Alumina and stainless steel grow at very different rates, and this part joins them, vacuum-tight, inside a small connector.

- Ceramic: D-shaped plate 18.37 x 9.87 mm, corner radius 3.3 mm, 3 mm thick, edges rounded 0.6 mm; grows about 7 ppm/K. It is put in from the air side.
- Steel: a D-shaped opening 19.96 x 11.46 mm and 7.83 mm deep, whose free rim is a thin wall. The tight joint to the steel is at that rim. Steel grows about 17.5 ppm/K.
- Nine live pins pass through the ceramic. Their outer surfaces reach 5.99 mm sideways and 1.93 mm up and down from the centre; keep at least 1 mm away.
- Air pressure and a plug push the ceramic toward the vacuum with about 65 N.
- 200 bakes at 450 C, cooling to -196 C.
- Quantity: 480 a year.

I choose an iron-nickel-cobalt sealing alloy, because it stays close to alumina over the bake range and can be both brazed and welded. The cold end needs care: the usual test that the alloy keeps its phase stops near -80 C, and a melt that changes below that swells and can break the seal. Buy only a melt that has passed the test at -196 C. The shape is a cup 0.3 mm thick and 7.8 mm high. The ceramic rests on its floor, so the 65 N presses the joint together.

The socket is 18.5 x 10.0 mm inside, which leaves 0.065 mm a side before metallising and plating. A 15.4 x 6.9 mm window keeps the metal 1.5 mm from the pins. Beyond the ceramic, 4.5 mm of wall stays free. It flares by 0.4 mm to a cuff 1 mm high that meets the steel's rim with 0.03 mm a side, while the wall below stands 0.43 mm clear and can bend as the steel outgrows it.

Milling such a thin wall would be slow and risky. A laser-cut blank is drawn twice with an anneal between, ironed to size, trimmed and pierced, then annealed again before plating, because molten silver-copper braze cracks this alloy where forming has left it stressed. Ironing is there for the 0.02 mm the braze and weld fits need, and first articles must prove it.

CAD program (CadQuery, mm):

```python
"""Collar. Drawn cup, floor on z = 0. It shrinks onto the ceramic's edge; its free wall and the steel's thin rim give as the solid steel outgrows them."""

from math import radians, tan
import cadquery as cq

D_W, D_H, D_R, D_SLOPE = 16.9, 8.4, 2.6, 10
D_X, D_Y = D_W / 2 - D_R, D_H / 2 - D_R
D_NARROW_X = D_X - 2 * D_Y * tan(radians(D_SLOPE))
D_CENTRES = [(D_X, D_Y), (-D_X, D_Y), (-D_NARROW_X, -D_Y), (D_NARROW_X, -D_Y)]
SLEEVE_L = 15.8  # depth of the steel's thin rim from the connector's vacuum face
CAVITY_DEPTH = 7.3
WINDOW_GROW = -0.75  # the window in the floor lies this far inside the D
PUMP_GAP = 0.7
COLLAR_T, COLLAR_R, COLLAR_GROW, FLARE, FLARE_H, CUFF_H = 0.3, 0.6, 0.8, 0.4, 2, 1
COLLAR_DEPTH = CAVITY_DEPTH + PUMP_GAP
COLLAR_H = SLEEVE_L - COLLAR_DEPTH


def dee(grow=0, z=0):
    """The D of the plug face, wide side toward +y."""
    return (
        cq.Workplane("XY", origin=(0, 0, z))
        .polyline(D_CENTRES)
        .close()
        .offset2D(D_R + grow)
    )


def collar_form(skin):
    """A solid that ends `skin` outside the collar's inner face: socket, flare and cuff."""
    socket, cuff_at = COLLAR_GROW + skin, COLLAR_H - CUFF_H
    form = (
        dee(socket, COLLAR_T - skin)
        .extrude(cuff_at)
        .faces("<Z")
        .edges()
        .fillet(COLLAR_R + skin)
    )
    cuff = dee(socket + FLARE, cuff_at)
    waist = dee(socket, cuff_at - FLARE_H)
    flare = cq.Solid.makeLoft([waist.val(), cuff.val()], True)
    return form.union(cuff.extrude(CUFF_H)).union(cq.Workplane(obj=flare))


collar = (
    collar_form(COLLAR_T)
    .cut(collar_form(0))
    .cut(dee(WINDOW_GROW).extrude(COLLAR_T))
)

result = collar
```
